Wires run through the hollow shaft of a robot joint inside a thin aluminium tube, 18 outside and 16 inside. One end of the tube is fixed to the moving link. Your part guides the free end, and lets the wires leave it without chafing.

Datum is the back of the encoder board, on the joint's axis. The tube's end stands 3.4 to 3.9 mm behind that plane, depending on the joint. Two M3 posts under the board, at x = ±33.8 and y = 12.3, take M3x14 screws through the 1.6 mm board.

The tube turns up to a full turn each way, at up to 392°/s. The only side load is the pull of the wires, which bend away right behind the part. Nobody greases it in service. We need 600 a year.

At 392°/s the 18 mm tube rubs at only 0.06 m/s under a light load, so a plain bearing is enough. PA12 runs dry on aluminium. Sintered from powder and tumbled smooth, it needs no mould at 600 a year, and the slanting arms cost nothing extra.

The seat is 18.4 across, a loose running fit, and 4.5 deep. The longest tube end still has 0.6 mm behind it, so it can't jam lengthwise.

Behind the seat the hole narrows to 15.6, slightly less than the tube's 16 bore. The wires therefore rest on still plastic and not on the tube's turning edge. They leave over a mouth rounded by 2.5 mm.

The hub is 27 across, with 4.3 mm of wall round the seat. Two arms, 9 wide, reach the posts. At 7.5 thick, the M3x14 screws still engage 4.9 mm.

The model, in CadQuery:

```python
"""Pack bridge."""

import math
import cadquery as cq

CLEAR = {3: 3.4, 4: 4.5, 5: 5.5, 6: 6.6, 8: 9, 12: 13.5}
LEAD_IN = 0.5


def polar(radius, angle, x=0, y=0):
    return x + radius * math.cos(math.radians(angle)), y + radius * math.sin(math.radians(angle))


def both_sides(*spots):
    return tuple(dict.fromkeys((side * x, y) for x, y in spots for side in (1, -1)))


LINER_D = 18
LINER_MOUTH, LINER_MOUTH_R = 15.6, 2.5
BRIDGE_HUB = 27
BRIDGE_ARM = 9
BRIDGE_T = 7.5
BRIDGE_BORE = LINER_D + 0.4
BRIDGE_SEAT = 4.5
READER_SPOTS = both_sides(polar(36, 20))


spots = READER_SPOTS

bridge = cq.Workplane("XY").circle(BRIDGE_HUB / 2).extrude(BRIDGE_T)
for x, y in spots:
    arm = (
        cq.Workplane("XY")
        .center(x / 2, y / 2)
        .slot2D(math.hypot(x, y) + BRIDGE_ARM, BRIDGE_ARM, math.degrees(math.atan2(y, x)))
        .extrude(BRIDGE_T)
    )
    bridge = bridge.union(arm)

bridge = (
    bridge.faces(">Z").workplane(origin=(0, 0, 0)).hole(LINER_MOUTH)
    .faces(">Z").edges("%CIRCLE")
    .filter(lambda e: abs(e.radius() - LINER_MOUTH / 2) < 0.001)
    .fillet(LINER_MOUTH_R)
)

# a stepped bore from below, with a lead-in at the mouth
bridge = (
    bridge.faces("<Z").workplane(origin=(0, 0, 0)).hole(BRIDGE_BORE, BRIDGE_SEAT)
    .faces("<Z").edges("%CIRCLE")
    .filter(lambda e: abs(e.radius() - BRIDGE_BORE / 2) < 0.001)
    .chamfer(LEAD_IN)
)

bridge = bridge.faces(">Z").workplane(origin=(0, 0, 0)).pushPoints(spots).hole(CLEAR[3])

result = bridge
```
